Each drone motor turns on one shaft; we build 12,000 motors a year. Heights are from the motor's mounting face.

- Bearings, 6 mm bore: 4.5 to 9.5 and 19.5 to 24.5 mm. Their inner rings must be free to slide.
- A wave spring, 6.2 × 8 mm, sits on the upper one. It works at 1.1 mm high, lifts the rotor and is solid at 0.8 mm.
- Rotor cap: 6.5 mm bore from 27.5 to 36 mm; it must never shift. The windings lie 1 mm under it.
- Propeller: 6.1 mm bore, from 36 to 49 mm, under a 1.6 mm washer and an M6 locknut up to 8 mm high.
- A washer with an M3 screw closes the lower end, flush with the bearing's face.

Lift is 45 N. A hard landing pushes the rotor down.

Sliding bearing rings and open air call for a hard stainless steel. 420 is turned, hardened to 45 HRC and ground.

The journal is 5.99 mm, so the inner rings slide and the spring can preload them. It ends at 4.5 mm, with an M3 thread in its end for the washer's screw.

An 8 mm collar from 25.6 to 27.5 mm does two jobs. Its lower face loads the spring, and its upper face stops the cap. In a hard landing the spring goes solid after 0.3 mm, so the cap stays 0.7 mm off the windings. The cap's seat is 6.53 mm, a 0.03 mm press in its bore, and tapers to 6 mm for the propeller. The top ends at 59 mm, 0.4 mm beyond the tallest locknut, so that the thread reaches its locking ring.

The part in CadQuery (millimetres):

```python
"""Motor shaft."""

import cadquery as cq

M3_CORE = 2.5
BEARING_W = 5
LOWER_BEARING, UPPER_BEARING = 4.5, 19.5
TOWER_TOP = UPPER_BEARING + BEARING_W
CAP_UNDER = 27.5
SEAT_Z = 36
SHAFT_D = 6
COLLAR_D = 8
SHAFT_SEAT_D = 6.5
PRESS = 0.03
SHAFT_TOP = 59
SHAFT_TAP = 6.5
SHAFT_DRILL = 9
SHAFT_END, JOURNAL_D = LOWER_BEARING, SHAFT_D - 0.01  # the thrust washer seats on the shaft's end; the inner rings slide on the journal (f5)
WAVE_SPRING = (6.2, COLLAR_D, 1.1)  # as fitted under the collar, 2.1 free: it lifts the rotor with 12 N, the way that the thrust pulls, and preloads both bearings
COLLAR_Z = TOWER_TOP + WAVE_SPRING[2]  # in a hard landing the collar shuts the spring, and stops the cap clear of the winding


SHAFT_PROFILE = [(0, SHAFT_END), (JOURNAL_D / 2 - 0.3, SHAFT_END), (JOURNAL_D / 2, SHAFT_END + 0.3), (JOURNAL_D / 2, COLLAR_Z), (COLLAR_D / 2, COLLAR_Z),
                 (COLLAR_D / 2, CAP_UNDER), ((SHAFT_SEAT_D + PRESS) / 2, CAP_UNDER), ((SHAFT_SEAT_D + PRESS) / 2, SEAT_Z - 1.5),
                 (SHAFT_D / 2, SEAT_Z - 0.5), (SHAFT_D / 2, SHAFT_TOP - 0.7), (SHAFT_D / 2 - 0.7, SHAFT_TOP), (0, SHAFT_TOP)]

shaft = (
    cq.Workplane("XZ")
    .polyline(SHAFT_PROFILE)
    .close()
    .revolve(360, (0, 0), (0, 1))
    .faces("<Z")
    .workplane(origin=(0, 0, SHAFT_END))
    .cboreHole(M3_CORE, 3, SHAFT_TAP, SHAFT_DRILL)
)

result = shaft
```
